- This is the body of a flat-wick lamp burner. It screws into the fount's collar and carries the wick tube, the wick raiser and the air basket.
- Datum: the collar's flat top, on the lamp's axis; x runs along the wick's width, y to the back, z up.
- Collar: socket 27.6 mm inside and 8.2 mm deep, with a round right-hand thread of 3 mm pitch, 26.0 mm inside its crest, at z -7.6 to -1.4. The top is flat from 30 mm across outward.
- Wick tube: bore 21 x 2.4 mm, outside 21.7 x 3.1 mm, on the axis. It has a 14 mm wide, 0.35 mm thick lug at the foot of each long side.
- Raiser shaft: 2.5 mm, along x at y -4.3, z 2.6. It comes out on both sides and goes in from above, already joined to the tube. Its two 9.1 mm wheels sit at x ±5.
- Cover over the raiser: 31.6 mm across, 7.6 mm high, top at z 8.
- Air basket: floor 0.25 mm thick at z 8, flat from 26 to 35 mm across. It is fixed for good and passes on the hand torque that screws the burner in.
- The fount must breathe through this part.
- 100,000 a year.

The shape is a stepped cup: a narrow shank for the collar and a wider bowl for the raiser. It is drawn in two steps from 0.4 mm DC01 steel, trimmed, pierced, thread-rolled and brass-plated.

The shank is 25.6 mm across, 27.2 mm over its thread, which leaves 0.2 mm of radial play. The step above it seats on the collar.

The bowl is 34 mm across. Two notches, 2.7 mm wide, are open at its rim so that the shaft can drop in together with the tube. A groove narrows the bowl to 32 mm inside and guides the cover with 0.2 mm to spare all round.

The floor's hole is 21.2 x 2.6 mm, so the tube stands on its edge and the bore stays clear. Two bays, 14.2 mm wide, take the lugs, which fold under the floor. A 1.5 mm hole beside them is the vent.

Four tabs, 4.5 mm wide, rise from the rim through the basket's floor and fold inward over it. They hold the basket and carry the torque without screws.

CAD program (FreeCAD, mm):

```python
"""Burner base."""

import FreeCAD as App
import Part
from FreeCAD import Vector
from math import cos, radians, sin, tan

HEAVY = 0.4
LIGHT = 0.35
THIN = 0.25
CORNER = 1.2
RUN_OUT, THREAD_START = 1.2, 210
SHANK_R = 12.8
SHANK_PITCH = 3
SHANK_DEPTH = 0.8
SHANK_THREAD = (-7.6, -1.4)
BASE_R, GROOVE_R, RIM = 17, 16.4, 8
FLOOR = -9
BASE = [(0, FLOOR), (SHANK_R, FLOOR), (SHANK_R, 0), (BASE_R, 0), (BASE_R, 3.6), (GROOVE_R, 4.8), (GROOVE_R, 6.2),
        (BASE_R, 7.4), (BASE_R, RIM)]
BASE_TABS, BASE_TAB_L, BASE_TAB_BEND = (4.5, 4.5), 2, 0.2
VENT_D, VENT_AT = 1.5, (0, 7)  # lets air into the fount
WICK_W = 20
WICK_T = 2
BORE_W, BORE_T = WICK_W + 1, WICK_T + 0.4
WICK_Y = (BORE_T - WICK_T) / 2  # the wheels press the wick against the tube's back wall
TUBE_T = BORE_T + 2 * LIGHT
TUBE_TAB_W = 14
FLOOR_HOLE, TAB_BAYS, FLOOR_CORNER = (BORE_W + 0.2, BORE_T + 0.2), (TUBE_TAB_W + 0.2, TUBE_T + 0.3), 0.15
SHAFT_D = 2.5
SHAFT_Z = 2.6
NOTCH_W = SHAFT_D + 0.2
WHEEL_R = 4.5
BITE = 1
SHAFT_Y = WICK_Y - (WICK_T / 2 + WHEEL_R - BITE)
LEDGE = 20.5
GALLERY_R = 26
SEAM = -15  # angle of the round faces' seams, inside a shaft notch so that they don't split the rim
UP = Vector(0, 0, 1)


def polar(r, angle):
    return r * cos(radians(angle)), r * sin(radians(angle))


def left(direction):
    """Unit vector to the left of a direction."""
    return Vector(-direction.z, 0, direction.x).normalize()


def path(start, arcs, end):
    """Edges from start to end: arcs joined by straight lines."""
    edges = []
    for a, middle, b in arcs:
        edges += [Part.makeLine(start, a), Part.Arc(a, middle, b).toShape()]
        start = b
    return edges + [Part.makeLine(start, end)]


def wall(profile, t, radius=CORNER):
    """Section of a wall of even thickness, to the left of its profile."""
    points = [Vector(x, 0, z) for x, z in profile]
    near, far = [], []
    for a, b, c in zip(points, points[1:], points[2:]):
        u, v = (b - a).normalize(), (c - b).normalize()
        half = u.getAngle(v) / 2
        setback = radius * tan(half)
        middle = b + (v - u).normalize() * (radius / cos(half) - radius)
        arc = (b - u * setback, middle, b + v * setback)
        near.append(arc)
        far.append([p + left(d) * t for p, d in zip(arc, (u, u + v, v))])

    first = points[0] + left(points[1] - points[0]) * t
    last = points[-1] + left(points[-1] - points[-2]) * t
    edges = path(points[0], near, points[-1])
    edges.append(Part.makeLine(points[-1], last))
    edges += path(last, [arc[::-1] for arc in reversed(far)], first)
    edges.append(Part.makeLine(first, points[0]))
    return Part.Face(Part.Wire(edges))


def shell(profile, t, radius=CORNER):
    """A round wall of even thickness."""
    return wall(profile, t, radius).revolve(Vector(0, 0, 0), UP, 360).rotated(Vector(0, 0, 0), UP, SEAM)


def thread(r, span, pitch, depth):
    """A cylinder with a round thread that runs out at both ends: a ridge, or a groove if depth is negative."""
    low, high = span
    steps = round(10 * (high - low) / pitch)
    circles = []
    for z in (low + (high - low) * k / steps for k in range(steps + 1)):
        rise = depth / 2 * min(1, (z - low) / RUN_OUT, (high - z) / RUN_OUT)
        x, y = polar(abs(rise), THREAD_START - SEAM + 360 * z / pitch)
        circles.append(Part.Wire(Part.makeCircle(r + rise, Vector(x, y, z), UP)))
    return Part.makeLoft(circles, True, False, False, 8).rotated(Vector(0, 0, 0), UP, SEAM)


def ring(outer, inner, span):
    base, height = Vector(0, 0, span[0]), span[1] - span[0]
    return Part.makeCylinder(outer, height, base).cut(Part.makeCylinder(inner, height, base))


def rolled(plain, r, span, pitch, depth):
    """The pressing with a thread rolled into its wall of outside radius r."""
    sleeve = thread(r, span, pitch, depth).cut(thread(r - HEAVY, span, pitch, depth))
    return plain.cut(ring(r + 1, r - 1, span)).fuse(sleeve)


def notches(width):
    """Cutter for two round-ended notches that take the shaft, open upward."""
    x, top = -GALLERY_R, SHAFT_Z + 10
    a = Vector(x, SHAFT_Y - width / 2, SHAFT_Z)
    b = Vector(x, SHAFT_Y + width / 2, SHAFT_Z)
    end = Part.Arc(a, Vector(x, SHAFT_Y, SHAFT_Z - width / 2), b).toShape()
    sides = Part.makePolygon([b, Vector(x, b.y, top), Vector(x, a.y, top), a])
    return Part.Face(Part.Wire([end] + sides.Edges)).extrude(Vector(2 * GALLERY_R, 0, 0))


def block(length, width, height, z):
    """A box centred on the z axis, with its bottom at z."""
    return Part.makeBox(length, width, height, Vector(-length / 2, -width / 2, z))


def tabs(profile, t, radius, widths):
    """Four tabs folded in from a round rim: a pair along x and a pair along y, of these widths."""
    cross = block(2 * GALLERY_R, widths[0], 2 * LEDGE, -LEDGE).fuse(
        block(widths[1], 2 * GALLERY_R, 2 * LEDGE, -LEDGE)
    )
    return shell(profile, t, radius + t).common(cross)


def base_cup(profile):
    """The base without its thread and tabs."""
    hole = block(*FLOOR_HOLE, HEAVY, FLOOR).fuse(block(*TAB_BAYS, HEAVY, FLOOR)).removeSplitter()
    upright = [e for e in hole.Edges if abs(e.tangentAt(e.FirstParameter).z) > 0.99]
    hole = hole.makeFillet(FLOOR_CORNER, upright)
    vent = Part.makeCylinder(VENT_D / 2, HEAVY, Vector(*VENT_AT, FLOOR))
    return shell(profile, HEAVY).cut(notches(NOTCH_W)).cut(hole).cut(vent)


def base_tabs():
    top = RIM + THIN + HEAVY
    tab = [(BASE_R, RIM), (BASE_R, top), (BASE_R - HEAVY - BASE_TAB_L, top)]
    return tabs(tab, HEAVY, BASE_TAB_BEND, BASE_TABS)


result = rolled(base_cup(BASE), SHANK_R, SHANK_THREAD, SHANK_PITCH, SHANK_DEPTH).fuse(base_tabs()).removeSplitter()
Part.show(result)
```
